To lock a carbide insert sideways against its pocket walls, a pin is screwed down with 3 N·m and must press on the insert's 5.16 mm hole with about 1.5 kN. With the pocket floor as zero, the insert spans 4.76 to 9.52 mm; a shim below it has an 8.2 mm hole that widens at 45° to 9.4 mm between 2.05 and 2.65 mm. In the body are a 60° conical seat, 8.34 mm wide at the floor and 0.25 mm off the thread's axis toward the walls, and an M6 thread with play for leaning, from −3 mm to the base at −12 mm. One turn back must free the insert yet leave the shim captive, and a 3 mm hexagon key must fit from above and below. The pin works among chips and coolant; 4,000 a year are needed.

Apart from its two sockets, this pin is round about one axis, so it is turned from 42CrMo4 bar, broached at both ends and hardened. Head and taper are ground because they set the push.

The 5 mm head has 0.08 mm all round when slack. It ends at 9.3 mm, just under the insert's top. Below it the neck is 4.8 mm: 1,500 N at mid-head on a 3.2 mm lever gives about 440 N/mm², and a 1 mm fillet eases the root.

The collar is 9 mm wide and its top lies at 3.5 mm. One turn back raises that to 4.5 mm, still under the insert, while the shim cannot pass it. An 8 mm barrel locates the shim.

The 60° taper bears on one side of the offset seat. A 4.6 mm waist separates it from the thread, which ends at −10.7 mm, inside the base.

The model, in FreeCAD:

```python
"""Lock pin."""

import FreeCAD as App
import Part
from FreeCAD import Vector
from math import cos, radians, sin, tan

SEAT_ANGLE = 30
WAIST_D = 4.6
CREST_D = 5.96
SOCKET_AF, PILOT_D, DRILL_POINT = 3.05, 3.1, 140
PIN_SOCKET = 2.5
CHIP_ROOM = 0.5
PIN_HEAD_D, PIN_CHAMFER, PIN_MOUTH = 5, 0.25, 3.6
PIN_L, PIN_TOP, PIN_HEAD_L, NECK_D, NECK_FILLET = 20, 9.3, 3, 4.8, 1
COLLAR_D, COLLAR_TOP, COLLAR_T, BARREL_D = 9, 3.5, 0.7, 8
WAIST_FOOT, WAIST_FILLETS = -4, (1.5, 0.8)
PIN_FOOT = PIN_TOP - PIN_L
TAPER_FOOT = (WAIST_D - BARREL_D) / 2 / tan(radians(SEAT_ANGLE))


def point_length(diameter):
    return diameter / 2 / tan(radians(DRILL_POINT / 2))


def drilled(diameter, depth):
    """A drilled hole with its point, from z = 0 down."""
    profile = Part.makePolygon([
        Vector(0, 0, 0),
        Vector(0, 0, -depth - point_length(diameter)),
        Vector(diameter / 2, 0, -depth),
        Vector(diameter / 2, 0, 0),
        Vector(0, 0, 0),
    ])
    return Part.Face(profile).revolve(Vector(0, 0, 0), Vector(0, 0, 1), 360)


def socket(depth):
    """A hexagon socket over its pilot hole, from z = 0 down."""
    corner = SOCKET_AF / 2 / cos(radians(30))
    points = [Vector(corner * cos(radians(a)), corner * sin(radians(a)), 0) for a in range(0, 360, 60)]
    hexagon = Part.Face(Part.makePolygon(points + points[:1]))
    hollow = drilled(PILOT_D, depth + CHIP_ROOM).fuse(hexagon.extrude(Vector(0, 0, -depth)))
    return hollow.removeSplitter()


def pin_outline():
    """(radius, height, fillet) from the top down: head, neck, collar, barrel, taper, waist and thread."""
    head, neck, collar, barrel, waist, crest = (d / 2 for d in (PIN_HEAD_D, NECK_D, COLLAR_D, BARREL_D, WAIST_D, CREST_D))
    chin, collar_foot = PIN_TOP - PIN_HEAD_L, COLLAR_TOP - COLLAR_T
    return [(head - PIN_CHAMFER, PIN_TOP, 0), (head, PIN_TOP - PIN_CHAMFER, 0), (head, chin, 0), (neck, chin - 4 * (head - neck), 0),
            (neck, COLLAR_TOP, NECK_FILLET), (collar, COLLAR_TOP, 0), (collar, collar_foot, 0), (barrel, collar_foot - collar + barrel, 0),
            (barrel, 0, 0), (waist, TAPER_FOOT, WAIST_FILLETS[0]), (waist, WAIST_FOOT, WAIST_FILLETS[1]),
            (crest, WAIST_FOOT - crest + waist, 0), (crest, PIN_FOOT + crest - waist, 0), (waist, PIN_FOOT, 0)]


def fillet_arc(before, corner, after, radius):
    """The arc that rounds a corner between its two neighbours."""
    u = (before - corner).normalize()
    v = (after - corner).normalize()
    half = u.getAngle(v) / 2
    reach = radius / tan(half)
    middle = corner + (u + v).normalize() * (radius / sin(half) - radius)
    return Part.Arc(corner + u * reach, middle, corner + v * reach)


outline = pin_outline()
top, foot = Vector(0, 0, PIN_TOP), Vector(0, 0, PIN_FOOT)
points = [top] + [Vector(r, 0, z) for r, z, _ in outline] + [foot]
edges = []
start = top
for i, (r, z, radius) in enumerate(outline, 1):
    if radius:
        arc = fillet_arc(points[i - 1], points[i], points[i + 1], radius)
        edges += [Part.LineSegment(start, arc.StartPoint).toShape(), arc.toShape()]
        start = arc.EndPoint
    else:
        edges.append(Part.LineSegment(start, points[i]).toShape())
        start = points[i]
edges += [Part.LineSegment(start, foot).toShape(), Part.LineSegment(foot, top).toShape()]
section = Part.Face(Part.Wire(edges))
pin = section.revolve(Vector(0, 0, 0), Vector(0, 0, 1), 360)

# A socket in each end
pin = pin.cut(socket(PIN_SOCKET).translated(top))
pin = pin.cut(socket(PIN_SOCKET).rotated(Vector(0, 0, 0), Vector(1, 0, 0), 180).translated(foot))

# A 90 degree countersink at the mouth
pin = pin.cut(Part.makeCone(PIN_MOUTH / 2, 0, PIN_MOUTH / 2, top, Vector(0, 0, -1)))

result = pin
Part.show(result)
```
